Each jaw of a demolition grapple swings in two bosses in the frame. Design that boss. Datum: the pivot axis, with lengths measured outward from the boss's inner end.

- It holds a pressed-in steel bush of 95 mm outside diameter, 83 mm long, with its grease groove 20 mm from the inner end.
- It is welded into a 20 mm frame plate lying from 38 to 58 mm, and to a 20 mm doubler from 58 to 78 mm round part of it. The plate's edge runs 82 mm from the axis.
- Jaw parts turn 3 mm away at the inner end, and a thrust washer runs at the outer end, 83.5 mm out.
- Grease comes through an M10 × 1 nipple.

Worst radial load, with one jaw blocked: 876 kN. Mud and water all round. The two bosses of a jaw must line up. We need 240 a year.

The boss spreads 876 kN from a bush into plate, and has to end up in line with its partner after welding. So it is turned from S355 tube, which welds without trouble, and bored in line on the finished frame. The program shows it after that boring: for welding, its bore is turned to 90 mm only, which leaves 2.5 mm a side to bore away, and the bore's chamfers are cut last.

Length equals the bush's, 83 mm, so the bush is backed throughout. On the 95 mm seat, less groove and chamfers, the load gives 876,000 / (95 × 77) = 120 MPa.

The outside is 135 mm. That leaves a 20 mm wall round the bush and still 14 mm of plate outside the boss at its narrowest.

The nipple's hole is 20 mm from the inner end. It meets the bush's groove there, and it is on the only long stretch that the frame plates leave free. Its thread is 7 mm deep, and a 4 mm way runs on through the wall. Chamfers of 1 mm lead the bush in.

The part in CadQuery (millimetres):

```python
"""Frame boss."""

import cadquery as cq

LEAD = 1  # lead-in chamfer
M10_FINE = (10, 1)
FRAME_BOSS_D = 135
FRAME_BOSS_L = 83
NIPPLE_AT = 20
MAIN_BUSH_D = 95


def nipple_holes(at, wall):
    """The M10 x 1 thread of a grease nipple, and its way through the wall."""
    # Threads are plain, at their major diameter.
    major, pitch = M10_FINE
    core = major - pitch
    thread, depth, d = 7, 10, 4
    tip = depth + 0.3 * (core - d)  # where the drill's cone meets the narrow hole
    return (
        cq.Workplane("XY", origin=at)
        .polyline([
            (0, 0),
            (0, major / 2),
            (-thread, major / 2),
            (-thread, core / 2),
            (-depth, core / 2),
            (-tip, d / 2),
            (-wall - 1, d / 2),
            (-wall - 1, 0),
        ])
        .close()
        .revolve(360, (0, 0, 0), (1, 0, 0))
    )


def sleeve(d, bore, length):
    return (
        cq.Workplane("XY")
        .circle(d / 2)
        .circle(bore / 2)
        .extrude(length)
        .edges("%CIRCLE")
        .chamfer(LEAD)
    )


boss = sleeve(FRAME_BOSS_D, MAIN_BUSH_D, FRAME_BOSS_L).cut(
    nipple_holes((FRAME_BOSS_D / 2, 0, NIPPLE_AT), (FRAME_BOSS_D - MAIN_BUSH_D) / 2)
)

result = boss
```
